At the front end of the pallet drive, a roller chain turns back round an idler sprocket. Design the fixed pin that carries this sprocket.

Datum is the back of a 12 mm steel plate, which slides on the bed's tube when the chain is tightened. The plate has a 30 mm hole for your part, and nothing may touch the tube behind it. The chain runs 83 mm from the datum. The sprocket has a ball bearing in its middle with a bore of 20 mm, 14 mm wide, whose inner ring is 32 mm outside. The sprocket must be replaceable. The pallet's side passes 158 mm from the datum.

The two runs of chain together pull up to 4.4 kN in normal use. If a pallet jams, they can reach 16 kN. 60 a year.

This is a short cantilever, and the jam decides it. At the plate's face the lever is 83 - 12 = 71 mm, so 16 kN on a 40 mm diameter gives 16000 x 71 / 6283 = 181 MPa. S355 takes that and can be welded to the plate. At 30 mm diameter it would be 429 MPa, and the pin would bend.

Turned from bar, it has a 30 mm spigot for the plate's hole, which stops 3 mm short of the datum so that the plate can slide. The 40 mm body bears on the plate's front. Toward the bearing it tapers to a 26 mm shoulder, which touches only the inner ring.

The seat is 20.01 mm, a light press fit, so that the ring can't creep while the sprocket turns. A circlip groove behind it holds the bearing and lets the sprocket come off. The pin ends 95 mm from the datum.

The part in build123d (millimetres):

```python
"""Idler stub."""

import math
from collections import namedtuple
from build123d import *

Tube = namedtuple("Tube", "w h wall")  # outside corners are 2 x wall
TOP_TUBE = Tube(200, 200, 8)
GIRDER_X = 1378
INNER = GIRDER_X - TOP_TUBE.w / 2
CHAIN_X = 1195


def bend_of(before, corner, after, radius):
    """Start, middle and end of the arc that rounds a corner."""
    a, b = (before - corner).normalized(), (after - corner).normalized()
    half = math.radians(a.get_angle(b)) / 2
    return [corner + a * (radius / math.tan(half)), corner + (a + b).normalized() * (radius / math.sin(half) - radius), corner + b * (radius / math.tan(half))]


def outline(*corners):
    """A sketch through corners (u, v), or (u, v, radius) where they are round."""
    points = [Vector(c[0], c[1]) for c in corners]
    runs = [bend_of(points[k - 1], points[k], points[(k + 1) % len(points)], c[2]) if len(c) > 2 and c[2] else [points[k]] for k, c in enumerate(corners)]
    with BuildSketch() as sketch:
        with BuildLine():
            for last, run in zip(runs[-1:] + runs, runs):
                if (run[0] - last[-1]).length > 1e-6:
                    Line(last[-1], run[0])
                if len(run) > 1:
                    ThreePointArc(*run)
        make_face()
    return sketch.sketch


def turned(*corners):
    """Revolves a profile of (diameter, z) about the z axis."""
    revolve(Plane.XZ * outline(*[(c[0] / 2, *c[1:]) for c in corners]), Axis.Z)


K6 = 20.01

seat = INNER - CHAIN_X - 7
with BuildPart() as part:
    turned((0, 3), (28, 3), (30, 4), (30, 12), (40, 12), (40, seat - 16), (26, seat - 4), (26, seat), (K6, seat), (K6, seat + 14), (19, seat + 14), (19, seat + 15.3), (K6, seat + 15.3),
           (K6, seat + 18), (18, seat + 19), (0, seat + 19))

result = part.part
```
